Between a motor's hot rear housing and the terminal box on top of it, water and dust must be kept out (IP65). Positions are from the middle of the box's foot.

- Foot of the box: 42 mm along the motor, 74 mm across, corners R4. The housing's top is flat and larger.
- Four M5 screws at ±12 mm along and ±27 mm across. Round each lies a steel washer, 12 mm across and 1.6 mm thick, which sets the gap.
- Leads pass through a 28 mm opening in the box's foot, its middle 2 mm to the rear.
- The housing reaches 110 to 130 °C; some oil mist.
- One per motor, 2,000 a year.

The heat decides the material. At 110 to 130 °C nitrile rubber hardens, so this is fluoro-rubber, FKM, cut from sheet on a steel-rule die.

The washers fix the gap at 1.6 mm. A 2 mm sheet is squeezed by 20 % there, however hard the screws are tightened. Rubber keeps its volume, so it needs somewhere to go: the holes round the 12 mm washers are 13 mm wide.

The outline matches the box's foot, 42 × 74 mm, for the widest seal. The narrowest strip, outside a washer's hole, is 21 − 12 − 6.5 = 2.5 mm. It is the place to watch in the water test. The lead opening is 28 mm, like the one above it, so no rubber edge stands in the way of the wires.

The model, in FreeCAD:

```python
"""Box gasket. X runs to the rear from the box's front face, so the middle of the foot is at X = 57, Y = 0."""

import FreeCAD as App
import Part
from FreeCAD import Vector

REAR_X = 258
COVER_X = 304
LEAD_WAY_X = 283
BOX_X = 224
GASKET_T, SPACER = 2, (6.4, 12, 1.6)  # ISO 7089 washers in the gasket stop its squeeze at 20 %
SPACER_ROOM_D = SPACER[1] + 1
PAD_FROM, PAD_TO, PAD_W = REAR_X + 2 - BOX_X, COVER_X - 2 - BOX_X, 74
BOX_SCREWS = [(x - BOX_X, y) for x in (269, 293) for y in (-27, 27)]  # four M5, tightened to 4.5 Nm
GROMMET_ROOM_D = 28

pad = Part.makeBox(PAD_TO - PAD_FROM, PAD_W, GASKET_T, Vector(PAD_FROM, -PAD_W / 2, 0))
corners = [e for e in pad.Edges if abs(e.CenterOfMass.z - GASKET_T / 2) < 1e-6]
pad = pad.makeFillet(4, corners)

holes = [Part.makeCylinder(SPACER_ROOM_D / 2, GASKET_T + 2, Vector(x, y, -1)) for x, y in BOX_SCREWS]
holes.append(Part.makeCylinder(GROMMET_ROOM_D / 2, GASKET_T + 2, Vector(LEAD_WAY_X - BOX_X, 0, -1)))
gasket = pad.cut(holes)

result = gasket
Part.show(result)
```
